A 75 kg sheet metal brake lies across two level beams, one at each end of its folding stand; distances are measured back from the bend. Each beam carries the bed from 38 to 62 mm, an aluminium hook from 62 to 85 mm, the rear rail from 532 to 578 mm, and a rail clamp with its heel at 597 to 603 mm and an upright M8 bolt at 587 mm, while two aluminium plates on its flanks, from 217 to 363 mm, take the 34 mm wide legs between them. Folding with 460 N upward, 430 mm ahead of the bend, presses the rail on each beam with (736 x 218 + 460 x 492) / 493 / 2 = 392 N, with the brake's weight taken 280 mm back and the levers about the hook; it stands outdoors, and 4,000 beams are needed a year.

The plates on the beam's flanks also guide the legs, so its width sets their gap: 35 mm for legs of 34 mm. Box tube, 35 x 40 mm with a 2.5 mm wall, gives that width and flat faces for the welds. It only has to be sawn and drilled. It is 6061, as the hook and plates welded to it are aluminium too.

The greatest bending is at the rear edge of the plates, 192 mm from the rail's middle: 392 x 192 / 3,830 mm³ = 20 MPa. That is low for this alloy, even softened by welding.

The beam runs from 28 to 615 mm behind the bend. It starts 10 mm ahead of the bed and ends 12 mm past the clamp's heel, so both have full support. One 9 mm hole goes through top and bottom for the clamp's M8 bolt. The aluminium needs no coating against rain.

CAD program (FreeCAD, mm):

```python
"""Stand beam."""

import FreeCAD as App
import Part
from FreeCAD import Vector

M5 = 5
M6 = 6
M8 = 8
M10 = 10
M16 = 16
CLEARANCE = {M5: 5.5, M6: 6.6, M8: 9, M10: 10.5, M16: 16.5}
RAIL_SIZE = 46
RAIL_FRONT = 532
RAIL_REAR = RAIL_FRONT + RAIL_SIZE
BEAM_WIDTH, BEAM_HEIGHT = 35, 40
BEAM_WALL, BEAM_CORNER = 2.5, 3
BEAM_FRONT, BEAM_REAR = 28, 615
CLAMP_BOLT_Y = RAIL_REAR + 9


def rounded_bar(width, height, corner):
    """Bar along y from BEAM_FRONT to BEAM_REAR with rounded long edges."""
    bar = Part.makeBox(width, BEAM_REAR - BEAM_FRONT, height,
                       Vector(-width / 2, BEAM_FRONT, -height / 2))
    long_edges = [e for e in bar.Edges if e.BoundBox.YLength > 1]
    return bar.makeFillet(corner, long_edges)


outside = rounded_bar(BEAM_WIDTH, BEAM_HEIGHT, BEAM_CORNER)
inside = rounded_bar(BEAM_WIDTH - 2 * BEAM_WALL, BEAM_HEIGHT - 2 * BEAM_WALL, BEAM_CORNER - BEAM_WALL)
beam = outside.cut(inside)

clamp_hole = Part.makeCylinder(CLEARANCE[M8] / 2, 2 * BEAM_HEIGHT, Vector(0, CLAMP_BOLT_Y, -BEAM_HEIGHT))
beam = beam.cut(clamp_hole)

result = beam
Part.show(result)
```
